Please design the foot that holds one end of a wire divider on a rail. Two per divider makes 600,000 a year.

**Wire:** 3 mm stainless, upright, its centre 3 mm outboard of the centreline of the rail's rib and its end 10 mm above the shelf. It is pressed in at the factory and must stay in. Its top is 71.5 mm high, and cans lean on it sideways.

**Rail:** a bead 5 mm wide, from 5.2 to 7 mm above the shelf, on a 2 mm rib. The rib rises from a strip 1.5 mm thick, which reaches 11 mm outboard and 6.5 mm inboard.

**Neighbours:** lane clips on either side leave 25.5 mm along the rail.

The user presses the foot on by hand, slides it along to set a width that must then hold, and pulls it off for washing. It works at 0 to 5 °C, often damp.

Sideways loads on a tall wire try to rock the foot along the rail, so it uses most of the room there: 22 of 25.5 mm. Two 0.5 mm barbs sit 18 mm apart near the ends of its stiff outer skirt and hook under the bead. Their backs slope at 45°, so that a firm pull releases them.

Two fingers on the inner side press the bead against the skirt. It bends each by 0.3 mm, and the friction holds the set width. Straight fingers would be short and stiff in 22 mm, so these run outward and fold back, 1.2 mm thick.

The post is 7 mm wide and 20 mm high, with gussets that flare out to the ends of the clip. Its socket is 10 mm deep. Four small ribs in it are 0.2 mm tight on the wire's diameter and crush as it goes in, to take up scatter in both parts. The tips of opposite ribs are 2.8 mm apart. The bore between them is 3.1 mm, 0.1 mm over the wire, which leaves them room to crush into; moulded 0.05 mm small, it still clears the wire. A bore of 2.98 mm would leave them no room, and moulded 0.05 mm small it would be stretched by 2.4%, enough to craze ABS in time.

The foot is moulded in ABS and parted under the deck. Blades in the mould form the barbs, so no slides are needed.

The part in FreeCAD (millimetres):

```python
"""Foot. Over a rib on y = 0; the wire's socket is outboard, toward -y."""

import FreeCAD as App
import Part
from FreeCAD import Vector
from math import cos, radians, sin, tan

DRAFT = 0.6  # degrees, on moulded walls
SLOPE = tan(radians(DRAFT))
PLAY = 0.25  # between bead and fingers, beside the pads
DEPTH = 380
RAIL_T = 1.5
RIB_IN = 11
RIB_H = 7
BEAD_W, BEAD_T = 5, 1.8
RIB_Y = DEPTH / 2 - RIB_IN
DECK_T, SKIRT_T = 1.6, 1.6
PINCH = 0.3  # the bead bends each finger so far; the friction keeps the width that is set
BARB, BARB_W, BARB_Z = 0.5, 2, 1.9  # its back slopes at 45 degrees, so that a hand pulls the clip off
MOUTH_W, MOUTH_H, LEAD_IN = 6.4, 3, 30  # skirt and fingers flare to find the bead
SLOT_Y = 1.2
FINGER_Y, PAD_Y = BEAD_W / 2 + PLAY, BEAD_W / 2 - PINCH
DECK_W = 44
WIRE_D = 3
WIRE_Y = 182
FOOT_W, FOOT_H, FOOT_DECK_Z = 22, 20, 10
FOOT_UNDER_Z = FOOT_DECK_Z - DECK_T
FOOT_FINGER_T, FOOT_TIP_X, FOLD, FOOT_BARB_X = 1.2, 3, 4.2, 9
POST_W, POST_R, BLADE_T, BLADE_Y, BLADE_R = 7, 1, 4, 7.5, 2
GUSSET_T, GUSSET_Y = 1.8, -0.2
FLARE_W, FLARE_H, FLARE_Z = 6.5, 10.5, 21
SOCKET_D, SOCKET_L, SOCKET_LEAD = 3.1, 10, 3.8  # the bore clears the wire, so that the ribs have room to crush
CRUSH, CRUSH_R = 0.1, 0.6  # four V-ribs in the socket, crushed so far by the wire
SOCKET_Y = RIB_Y - WIRE_Y

Z_AXIS = Vector(0, 0, 1)


def joined(arcs):
    """A closed wire of arcs, with straight lines between them."""
    edges = []
    for arc, following in zip(arcs, arcs[1:] + arcs[:1]):
        edges += [arc, Part.makeLine(arc.Vertexes[-1].Point, following.Vertexes[0].Point)]
    return Part.Wire(edges)


def rectangle(x0, x1, y0, y1, z, radius=0):
    """A level rectangle, with round corners if it has a radius."""
    x0, x1, y0, y1 = x0 + radius, x1 - radius, y0 + radius, y1 - radius
    corners = [Vector(x1, y1, z), Vector(x0, y1, z), Vector(x0, y0, z), Vector(x1, y0, z)]
    if not radius:
        return Part.makePolygon(corners + corners[:1])
    return joined(
        [Part.makeCircle(radius, corner, Z_AXIS, 90 * i, 90 * (i + 1)) for i, corner in enumerate(corners)]
    )


def slot(length, width, y, z):
    """A level slot along x, with round ends."""
    end = (length - width) / 2
    return joined(
        [
            Part.makeCircle(width / 2, Vector(end, y, z), Z_AXIS, -90, 90),
            Part.makeCircle(width / 2, Vector(-end, y, z), Z_AXIS, 90, 270),
        ]
    )


def drafted(width, y0, y1, z0, z1, x=0, radius=0):
    """A block that is full size at z0 and narrows by the draft toward z1."""
    inset = abs(z1 - z0) * SLOPE
    x0, x1 = x - width / 2, x + width / 2
    base = rectangle(x0, x1, y0, y1, z0, radius)
    end = rectangle(x0 + inset, x1 - inset, y0 + inset, y1 - inset, z1, radius - inset if radius else 0)
    return Part.makeLoft([base, end], True, True)


def prism(points):
    """A prism along x, wider than any deck, over points in (y, z)."""
    corners = [Vector(-DECK_W, y, z) for y, z in points]
    return Part.Face(Part.makePolygon(corners + corners[:1])).extrude(Vector(2 * DECK_W, 0, 0))


def bead_lean(top):
    """The draft from a deck down to the bead."""
    return (top - RIB_H + BEAD_T / 2) * SLOPE


def over_barbs(x, face, top):
    """The room above the barbs at -x and x, which blades of the mould fill. The bead bears on y = face."""
    left, right = (
        drafted(BARB_W, SLOT_Y, face + bead_lean(top), top, BARB_Z, side * x) for side in (-1, 1)
    )
    z = RIB_H - BEAD_T
    above = prism([(face - top, z - top), (face + top, z + top), (face - top, z + top)])
    return left.fuse(right).common(above)


def pads(x, face, top):
    """Two ribs at -x and x that stand out from a wall to y = face."""
    left, right = (
        drafted(BARB_W, face - bead_lean(top), FINGER_Y + PLAY, top, BARB_Z, side * x) for side in (-1, 1)
    )
    return left.fuse(right)


def mouth():
    """The flared way in for the bead, under a clip."""
    flare = tan(radians(LEAD_IN))
    low = MOUTH_W / 2 + (BARB_Z - RAIL_T) * flare
    high = MOUTH_W / 2 - MOUTH_H * flare
    return prism([(-low, RAIL_T), (low, RAIL_T), (high, BARB_Z + MOUTH_H), (-high, BARB_Z + MOUTH_H)])


def saddle(width, outer, inner, top):
    """A deck from y = outer to inner over a rib on y = 0, with the skirt that stands on the rail."""
    deck = Part.makeBox(width, inner - outer, DECK_T, Vector(-width / 2, outer, top - DECK_T))
    return deck.fuse(
        drafted(width, -BEAD_W / 2 - SKIRT_T, -BEAD_W / 2 + bead_lean(top - DECK_T), top - DECK_T, RAIL_T)
    )


post_y = SOCKET_Y - POST_W / 2

# Gussets that flare from the post to the ends of the clip
flares = []
for x in (-FOOT_W / 2, FOOT_W / 2):
    ellipse = Part.Ellipse(
        Vector(x, 0, FLARE_Z + FLARE_H), Vector(x + FLARE_W, 0, FLARE_Z), Vector(x, 0, FLARE_Z)
    )
    face = Part.Face(Part.Wire(ellipse.toShape()))
    flares += [face.extrude(Vector(0, -POST_W, 0)), face.extrude(Vector(0, POST_W, 0))]
foot = drafted(FOOT_W, GUSSET_Y - GUSSET_T / 2, GUSSET_Y + GUSSET_T / 2, FOOT_DECK_Z, FOOT_H).cut(flares)

# Post and blade, both carried down beside the bead
blade = drafted(BLADE_T, SOCKET_Y, BLADE_Y, FOOT_UNDER_Z, FOOT_H)
top_edges = [edge for edge in blade.Edges if edge.CenterOfMass.z > FOOT_H - 0.001]
blade = blade.makeFillet(BLADE_R, [max(top_edges, key=lambda edge: edge.CenterOfMass.y)])
top = drafted(POST_W, post_y, post_y + POST_W, FOOT_UNDER_Z, FOOT_H, radius=POST_R).fuse(blade)
foot = foot.multiFuse(
    [
        top,
        drafted(POST_W, post_y, -FINGER_Y, FOOT_UNDER_Z, RAIL_T, radius=POST_R),
        drafted(BLADE_T, FINGER_Y + FOOT_FINGER_T / 2, BLADE_Y, FOOT_UNDER_Z, RAIL_T),
        saddle(FOOT_W, -BEAD_W / 2 - SKIRT_T, SLOT_Y, FOOT_DECK_Z),
    ]
)

# The fingers run out from the blade and fold back along the bead, for length
fold_y = FINGER_Y + FOLD / 2
finger_h = FOOT_DECK_Z - BARB_Z
lean = finger_h * SLOPE
inner_w, inner_t = FOOT_W - 2 * FOOT_FINGER_T, FOLD - 2 * FOOT_FINGER_T
fingers = Part.makeLoft(
    [
        slot(FOOT_W - 2 * lean, FOLD - 2 * lean, fold_y, BARB_Z),
        slot(FOOT_W, FOLD, fold_y, FOOT_DECK_Z),
    ],
    True,
    True,
)
inside = Part.makeLoft(
    [
        slot(inner_w + 2 * lean, inner_t + 2 * lean, fold_y, BARB_Z),
        slot(inner_w, inner_t, fold_y, FOOT_DECK_Z),
    ],
    True,
    True,
)
gap = drafted(2 * (FOOT_TIP_X + lean), fold_y - FOLD, fold_y, BARB_Z, FOOT_DECK_Z)
foot = foot.fuse(fingers.cut(inside).cut(gap))
foot = foot.fuse(pads(FOOT_TIP_X + BARB_W / 2, PAD_Y, FOOT_DECK_Z))

# They press the bead under two barbs at the ends of the skirt, which keep the divider upright
barbs = pads(FOOT_BARB_X, BEAD_W / 2 - BARB, FOOT_DECK_Z).rotated(Vector(0, 0, 0), Z_AXIS, 180)
room = over_barbs(FOOT_BARB_X, BEAD_W / 2, FOOT_DECK_Z).rotated(Vector(0, 0, 0), Z_AXIS, 180)
foot = foot.fuse(barbs).cut(room).cut(mouth())

socket_end = Vector(0, SOCKET_Y, FOOT_H - SOCKET_L)
rib_x = WIRE_D / 2 - CRUSH + CRUSH_R
hexagon = [
    socket_end + Vector(rib_x + CRUSH_R * cos(radians(a)), CRUSH_R * sin(radians(a)), 0)
    for a in range(0, 360, 60)
]
rib = Part.Face(Part.makePolygon(hexagon + hexagon[:1])).extrude(Vector(0, 0, SOCKET_L))
ribs = [rib.rotated(socket_end, Z_AXIS, angle) for angle in (0, 90, 180, 270)]
socket = Part.makeCylinder(SOCKET_D / 2, SOCKET_L, socket_end).cut(ribs).rotated(socket_end, Z_AXIS, 45)
lead = Part.makeCone(
    SOCKET_LEAD / 2,
    0,
    SOCKET_LEAD / 2 / tan(radians(LEAD_IN)),
    Vector(0, SOCKET_Y, FOOT_H),
    Vector(0, 0, -1),
)
foot = foot.cut(socket).cut(lead)

result = foot.removeSplitter()
Part.show(result)
```
